Two of these fix a glass mirror inside the lid of a small steel tin.

- The glass is 101 x 53.5 x 1.3 mm, with a flat back. The pads sit side by side on it, centred 19 mm either side of its middle.
- The lid's flat, painted floor lies 4 mm behind the glass.
- Magnets in the mirror's surround, 28.4 mm forward of the glass's middle, pull it away from the lid with about 5 N for as long as the tin is shut.
- The glass is glued into the surround, and four barbs on the surround snap under the lid's curled rim.
- The tin is squeezed in the hand and knocked about in bags. The glass must not take that directly, and the thin lid should not dish in the middle.
- The glass goes into the lid by a simple press on its face, with no access behind it.
- 400,000 a year.

The pad has to stick on both faces, fill 4 mm and give a little, which is what double-sided foam tape does. It is bought at 4 mm thick and cut on a steel-rule die, so only the plan is left to choose.

I make it 36 x 45 mm. Two of them, 2 mm apart, then back most of the middle of the lid and spread a squeeze over the glass. The adhesive can't be left to hold the magnets' pull alone. 5 N over 2 x 36 x 45 mm is only about 0.0015 MPa on average, but the pull is 28.4 mm off centre, which adds 5 x 28.4 / (72 x 45² / 6) = 0.006 MPa at the pads' front edge. That makes about 0.007 MPa, and foam tape is usually kept to about 0.002 MPa under a lasting pull. The surround's barbs have to carry it, and the pads only help.

The 2 mm corner radii suit the bent steel rule and leave no sharp corner to start peeling. At the ends of the glass the pads stop well short of the edge, so their place there is not critical. The 2 mm between them is: each can stray only 1 mm towards the other before they touch, and they must not overlap, as two layers would press hard on the glass.

The part in CadQuery (millimetres):

```python
"""Mirror pad."""

import cadquery as cq

PAD = (36, 45, 4)
PAD_R = 2

result = (
    cq.Workplane("XY")
    .box(*PAD, centered=(True, True, False))
    .edges("|Z")
    .fillet(PAD_R)
)
```
